Three spur gears in a row drive a robot's wrist. The middle one runs free on a fixed pin, which is this part. Heights are from the floor of the gear pocket.

- Pocket floor: iron, 26 thick, with a Ø20 reamed hole right through. The far side must stay free of oil.
- Ball bearing 30 × 55 × 13, from 7 to 20, pressed into the gear. Its inner ring needs a stop on the floor's side.
- On that side the gear has a lip with a Ø48 opening, which turns round the pin.
- The pocket's cover is at 27.
- Tooth forces from both neighbours add up to 890 N at peak, across the pin, in either direction.
- The gears' centre distances depend on the pin standing true.
- Oil bath; 300 a year.

The load is light: 890 N at the bearing's middle, 15.5 from the far end of the shank's relief groove, gives 14 N m there, or 20 MPa in the groove's Ø19. Trueness matters more than strength, so the pin is turned from 42CrMo4 and both seats are ground in one holding.

The shank is Ø20.04, a press fit, and 16 long, of which 13 grip between its chamfer and its groove. It ends 10 short of the floor's far side, and its press fit keeps the oil in.

A Ø38 collar, 7 high, stands on the floor and squares the pin. Its upper face stops the inner ring, and it clears the gear's lip by 5 all round. No grinding wheel can cut a sharp corner between shank and collar: the radius left there would ride on the edge of the reamed hole and hold the collar off the floor. So the shank has a relief groove against the collar, 2 wide and 0.5 deep, in which the wheel runs out.

Above it the bearing seat is Ø30.012. The pin ends at 25, 2 under the cover, with a chamfer to lead the bearing on.

CAD program (CadQuery, mm):

```python
"""Idler pin. z runs along it from the middle of the wrist, so the floor of the gear pocket is at z = 146."""

import cadquery as cq

LEAD = 1  # lead-in chamfer
TIGHT = 0.04
SMALL_FIT = 0.012
RELIEF, RELIEF_DEPTH = 2, 0.5  # the grinding wheel runs out in this groove, so that the collar sits on the floor

GEAR_FACE = 172
GEAR_POCKET = 146
GEARS_5 = (150, 168)

seat, r = 10 + TIGHT / 2, 15 + SMALL_FIT / 2
part = (
    cq.Workplane("XZ")
    .polyline([
        (0, GEAR_POCKET - 16),
        (seat, GEAR_POCKET - 16),
        (seat, GEAR_POCKET - RELIEF),
        (seat - RELIEF_DEPTH, GEAR_POCKET - RELIEF),
        (seat - RELIEF_DEPTH, GEAR_POCKET),
        (19, GEAR_POCKET),
        (19, GEARS_5[0] + 3),
        (r, GEARS_5[0] + 3),
        (r, GEAR_FACE - 1),
        (0, GEAR_FACE - 1),
    ])
    .close()
    .revolve(360, (0, 0), (0, 1))
    .faces("<Z or >Z")
    .edges()
    .chamfer(LEAD)
)

result = part
```
